- First link of a wafer robot's folding arm, with a belt inside. 25 a year, for a cleanroom.
- Datum: shoulder axis and the actuator's output face, on which the link lies. A shelf lies 8 mm below that face.
- Actuator: four M4 on a 36 circle, the first 35 degrees from the line to the elbow, toward the idler; 7 N m, 28 at peak. A fixed hub, 22 across, comes up through the middle; its pulley, 63 across with the belt, lies 13.5 to 20.5 up.
- Elbow: 170 away. A hollow 12 mm post stands there, its collar's underside 12.5 up; round it turns a hub, 44 across. The forearm passes 34 up.
- Belt idler: 19 across its flanges, M5 stud, 85 along and 24.5 aside.
- Earth lug: on the floor, with an M4 screw 55 along and 8 aside, on the side away from the idler.
- Three thin lines run over the belt, go down through a plastic bush (10 across, flange 13) at 128 along, and enter the post from below. They mustn't hang under the link.
- A 2 mm cover shuts the top.

The link has to hold two axes parallel, house a belt and stay low under the forearm. A trough milled from 6061 flat bar does this, with nearly all its features open to the cutter from above. The post's and bush's seats are reamed.

It is 28 mm high, so with its cover it ends 4 mm under the forearm. The walls are 7 mm. The ends have radii of 44 and 35, which leaves over 5 mm round the belt on the large pulley and 6 round the elbow's hub.

The floor is 8.5 mm thick: the M4 heads sink in by 3.5, and 5 stays under them. At the elbow a boss raises it to 12.5, so that the bonded post is held over 10.5 mm. The idler is wider than the space beside it, so a 21 mm bay cuts into the wall and leaves about 4.5.

A groove in the underside, 13 wide and 2 deep, is there to take the lines from bush to post without their hanging down toward the shelf. As now routed they do hang: two lie only half in it, and the earth wire runs below them and ends 2.25 under the link. They are 1.5, 1.5 and 2 thick, so they must be bonded in side by side, against the groove's roof.

The part in OpenSCAD (millimetres):

```openscad
// Upper arm.

$fn = 96;

eps = 0.01;
BOND = 0.05;  // play of a bonded seat
PITCH = 0.5;  // of M3
CLEARANCE = 4.5;  // for M4
COUNTERBORE = 8;  // for M4
LINK = 170;
LINK_ANGLE = -80;
LINK_WALL = 7;
LINK_COVER = 2;
// radius at root and tip, height, floor
root = 44;
tip = 35;
height = 28;
floor_z = 8.5;
POST_D = 12;
IDLER_D = 16;
IDLER_AT = [LINK / 2, 24.5];
POST_FOOT = 2;
LINK_PASSAGE = LINK - 42;
// diameter and length
LINK_BUSH = [10, 3];
BUSH_FLANGE = [13, 1.5];
BUSH_BARB = [10.4, 1];
LINK_LUG_AT = [55, -8];
ELBOW_SEAT = 13.5;  // where the lower bearing stands in the link
passage = 24;

screw_circle = 36;
screw_grip = 5;  // from the face of the tapped piece back to the head's seat
cover_screw_d = 3;
cover_screw_length = 8;
bonding_screw_d = 4;


// The face round two circles on the x axis.
module two_rounds(r0, r1, apart) {
    hull() {
        circle(r0, $fn = 192);
        translate([apart, 0]) circle(r1, $fn = 192);
    }
}

module disc(d, z0, z1, at = [0, 0]) {
    translate([at[0], at[1], z0]) cylinder(d = d, h = z1 - z0);
}

// Tapped holes for the screws of the cover.
module cover_taps() {
    depth = cover_screw_length - LINK_COVER + 3 * PITCH;
    r = root - LINK_WALL / 2;
    for (at = [[LINK + tip - LINK_WALL / 2, 0], [0, -r], [0, r]])
        disc(cover_screw_d, height - depth, height + eps, at);
}

// Clearance holes for the screws into the shoulder, with their counterbores.
module shoulder_screws() {
    for (k = [0 : 3])
        rotate(45 + 90 * k - LINK_ANGLE)
            translate([screw_circle / 2, 0]) {
                disc(CLEARANCE, -eps, screw_grip + 0.5);
                disc(COUNTERBORE, screw_grip, floor_z + eps);
            }
}

// An arm link: a trough with a boss for the next joint's post and a bay for the belt's idler.
// The lines dive through a bush in its floor and rise in the post.
module hollow_link() {
    difference() {
        union() {
            difference() {
                linear_extrude(height) two_rounds(root, tip, LINK);
                translate([0, 0, floor_z])
                    linear_extrude(height - floor_z + eps)
                        two_rounds(root - LINK_WALL, tip - LINK_WALL, LINK);
            }
            disc(24, floor_z - 1, ELBOW_SEAT - 1, [LINK, 0]);
        }

        disc(IDLER_D + 5, floor_z, height + eps, IDLER_AT);
        disc(5, -eps, height + eps, IDLER_AT);
        disc(POST_D + BOND, -eps, height + eps, [LINK, 0]);
        disc(passage, -eps, floor_z + eps);

        // seat of the bush
        disc(LINK_BUSH[0], -eps, floor_z + eps, [LINK_PASSAGE, 0]);
        disc(BUSH_FLANGE[0] + 1, POST_FOOT + LINK_BUSH[1], floor_z + eps, [LINK_PASSAGE, 0]);
        disc(LINK_BUSH[0] + 1, -eps, POST_FOOT + BUSH_BARB[1], [LINK_PASSAGE, 0]);

        // channel from the bush to the post
        hull()
            for (x = [LINK_PASSAGE, LINK])
                disc(POST_D + 1, -eps, POST_FOOT, [x, 0]);

        cover_taps();
        disc(bonding_screw_d, -eps, floor_z + eps, LINK_LUG_AT);
    }
}

difference() {
    hollow_link();
    shoulder_screws();
}
```
